Carries the load of a linear slide from guide block and ball nut out past the cover. Datum: middle of the load face; z from the slide's mounting face.

- Guide block: top at z = 30, 47 wide, 65.4 long, middle at x = −1. M5 threads at x = −16 and 14, y = ±19. Its datum side faces +y.
- Ball nut: axis z = 45, body 28; flange seat at x = 42, M5 on a 38 circle at 45°. It must be adjustable sideways by 0.25 mm.
- Fixed body: walls y = ±30 to ±37.5 up to z = 52. Cover: from z = 60 at y = ±32.5, with lips 3 thick turned in along its lower edges to y = ±23.5; underside of its middle at z = 67.
- Load: M5 at (±25, ±37.5), 5 mm dowels at (0, ±37.5), face above z = 72.
- Sensor flag: two M3, 10 apart, z = 68.5, +y side.
- Far buffers strike at x = −22, y = ±20.
- 250 N may rest on one side. 1,000 yearly.

The load stands outside the cover and the drive inside, so the carriage leaves through the 8 mm gap between wall and cover. Two bridges, z = 53.5 to 57.5, do this with 1.5 mm below and 2.5 mm above, and end in upright wings 7 mm thick. With 250 N on one side the bridge sees 6 × 250 × 9 / (56 × 4²) = 15 MPa.

This profile runs lengthwise, so the part is extruded in 6061-T6. The guide block's seat is milled first and is the datum for wing tops and nut face.

A shoulder 3 deep locates the block's +y side, and a rib under the nose locates its end. The nut lies in a 29 mm bore and floats on its screws until it is set.

The wings are 68 long, with the load face at z = 74. Between them the body ends at x = −22, where the buffers meet it. The block's screws go in from above through 9.5 mm counterbores.

The part in CadQuery (millimetres):

```python
"""Carriage."""

import math
import cadquery as cq

WIDTH = 75
AXIS_Z = 45  # ball screw and nut
LEAD_IN = 0.5  # chamfer of the nut's bore and of the block seat's rim
EDGE_BREAK = 0.4  # chamfer of the wings
PITCH = {3: 0.5, 4: 0.7, 5: 0.8}
CLEAR = {3: 3.4, 4: 4.5, 5: 5.5}
TAP_RUN_OUT = 3  # pitches of core hole beyond a blind thread
M5_COUNTERBORE = 9.5
M5_DEPTH = 10  # thread for the M5 screws
EDGE_R = 0.5  # corners of the extrusions
SEAT_Z = 6  # rail seat
BLOCK_H = 24
BLOCK_W = 47
BLOCK_L = 65.4
BLOCK_HOLES = (30, 38)  # pitch along and across
BLOCK_X = -1  # its middle, from the wings' middle
NUT_PCD = 38
NUT_HOLE_ANGLE = 45  # four of its six holes are used; the other two lie level with the axis
NUT_THREAD = 11.5
WING_L = 68
WING_T = 7
WING_Y = 37.5  # the rows of load holes
WING_TOP = 74
WING_HOLE_PITCH = 25
WING_DOWEL = (5, 8)  # H7
BRIDGE_Z = (53.5, 57.5)  # what passes through the slit
BODY_HALF = 28.5
HUMP = (21, 63)  # half width and top of the wall over the nut
NOSE_X = 42  # seat of the nut's flange, beyond the block
BACK_X = -22  # between the wings the body ends short, and the far buffers meet it there
NUT_WAY = (29, 17)  # bore and its slot below: the nut floats within its screws' play, and is set to the screw
SHOULDER_H = 3  # a shoulder locates the block's datum side, and a rib under the nose its end; the rib takes the nut's lower screws
SHOULDER_R = 6.5
RIB_PLAY = 0.2
BLOCK_SCREW_SEAT = 53
FLAG_HOLE_PITCH = 10
FLAG_HOLE_Z = 68.5
BLOCK_TOP = SEAT_Z + BLOCK_H
BLOCK_Y = BLOCK_W / 2
RIB_X = BLOCK_X + BLOCK_L / 2 + RIB_PLAY
RIB_Z = BLOCK_TOP - SHOULDER_H
WING_OUT = WING_Y + WING_T / 2
NUT_HOLE = (NUT_PCD / 2 * math.cos(math.radians(NUT_HOLE_ANGLE)), NUT_PCD / 2 * math.sin(math.radians(NUT_HOLE_ANGLE)))
SIDES = (-1, 1)


def four(x, y):
    """Four points about the origin."""
    return [(-x, -y), (x, -y), (x, y), (-x, y)]


WING_HOLES = four(WING_HOLE_PITCH, WING_Y)
WING_DOWELS = [(0, s * WING_Y) for s in SIDES]
WING_FLAG_HOLES = [(e * FLAG_HOLE_PITCH / 2, 0) for e in SIDES]
BLOCK_SCREWS = [(BLOCK_X + x, y) for x, y in four(BLOCK_HOLES[0] / 2, BLOCK_HOLES[1] / 2)]
NUT_SCREWS = four(*NUT_HOLE)


def drill(part, face, points, d, depth=None):
    return part.copyWorkplane(face).pushPoints(points).hole(d, depth)


def tap(part, face, points, m, depth):
    """A blind thread with its core hole."""
    part = drill(part, face, points, m, depth)
    return drill(part, face, points, m - PITCH[m], depth + TAP_RUN_OUT * PITCH[m])


def carriage_body():
    wing_in = WING_Y - WING_T / 2
    slope = HUMP[1] - BRIDGE_Z[1]
    length = WING_L / 2 + NOSE_X
    back = cq.Workplane("YZ", origin=(-WING_L / 2, 0, 0))
    body = (
        back.moveTo(0, RIB_Z)
        .lineTo(BODY_HALF, RIB_Z)
        .lineTo(BODY_HALF, BRIDGE_Z[0])
        .lineTo(WING_OUT - EDGE_R, BRIDGE_Z[0])
        .tangentArcPoint((EDGE_R, EDGE_R))
        .lineTo(WING_OUT, WING_TOP)
        .lineTo(wing_in, WING_TOP)
        .lineTo(wing_in, BRIDGE_Z[1] + EDGE_R)
        .tangentArcPoint((-EDGE_R, -EDGE_R))
        .lineTo(HUMP[0], BRIDGE_Z[1])
        .lineTo(HUMP[0] - slope, HUMP[1])
        .lineTo(0, HUMP[1])
        .mirrorY()
        .extrude(length)
    )
    bore = cq.Workplane("YZ", origin=(-WING_L / 2, 0, AXIS_Z)).circle(NUT_WAY[0] / 2).extrude(length)
    slot = cq.Workplane("YZ", origin=(-WING_L / 2, 0, AXIS_Z / 2)).rect(NUT_WAY[1], AXIS_Z).extrude(length)
    return body.cut(bore).cut(slot)


def block_seat():
    """The guide block's room in the carriage's underside, open at the back and towards -y."""
    return (
        cq.Workplane("XY", origin=(RIB_X - 2 * WING_L, BLOCK_Y - WIDTH, 0))
        .box(2 * WING_L, WIDTH, BLOCK_TOP, centered=False)
        .edges("|Z and >X and >Y")
        .fillet(SHOULDER_R)
    )


carriage = carriage_body()
for s in SIDES:  # the wings end short of the nose
    carriage = carriage.cut(
        cq.Workplane("XY", origin=(WING_L / 2, s * (BODY_HALF + WING_OUT / 2), 0))
        .box(NOSE_X, WING_OUT, WING_TOP, centered=(False, True, False))
    )
carriage = carriage.cut(
    cq.Workplane("XY", origin=(BACK_X - WING_L, 0, 0))
    .box(WING_L, 2 * BODY_HALF, WING_TOP, centered=(False, True, False))
)
carriage = carriage.cut(block_seat())

# the seat's rim
carriage = carriage.edges(
    cq.selectors.BoxSelector((BACK_X + 1, -BODY_HALF + 0.5, RIB_Z - 0.1), (RIB_X + 0.1, BLOCK_Y + 0.5, RIB_Z + 0.1))
).chamfer(LEAD_IN)
# the wings' tops and outer uprights
carriage = carriage.edges(">Z or (|Z and (>Y or <Y))").chamfer(EDGE_BREAK)

carriage = carriage.cut(
    cq.Workplane(
        obj=cq.Solid.makeCone(
            NUT_WAY[0] / 2, NUT_WAY[0] / 2 + LEAD_IN, LEAD_IN, cq.Vector(NOSE_X - LEAD_IN, 0, AXIS_Z), cq.Vector(1, 0, 0)
        )
    )
)

nose = cq.Workplane("YZ", origin=(NOSE_X, 0, AXIS_Z))
hump_top = cq.Workplane("XY", origin=(0, 0, HUMP[1]))
wing_top = cq.Workplane("XY", origin=(0, 0, WING_TOP))
wing_side = cq.Workplane("XZ", origin=(0, -WING_OUT, FLAG_HOLE_Z))

carriage = tap(carriage, nose, NUT_SCREWS, 5, NUT_THREAD)
carriage = (
    carriage.copyWorkplane(hump_top)
    .pushPoints(BLOCK_SCREWS)
    .cboreHole(CLEAR[5], M5_COUNTERBORE, HUMP[1] - BLOCK_SCREW_SEAT, HUMP[1] - BLOCK_TOP)
)
carriage = tap(carriage, wing_top, WING_HOLES, 5, M5_DEPTH)
carriage = drill(carriage, wing_top, WING_DOWELS, *WING_DOWEL)
carriage = drill(carriage, wing_top, WING_DOWELS, WING_DOWEL[0] - 0.2, WING_DOWEL[1] + 1)
carriage = drill(carriage, wing_side, WING_FLAG_HOLES, 3)  # tapped through, in both wings

result = carriage
```
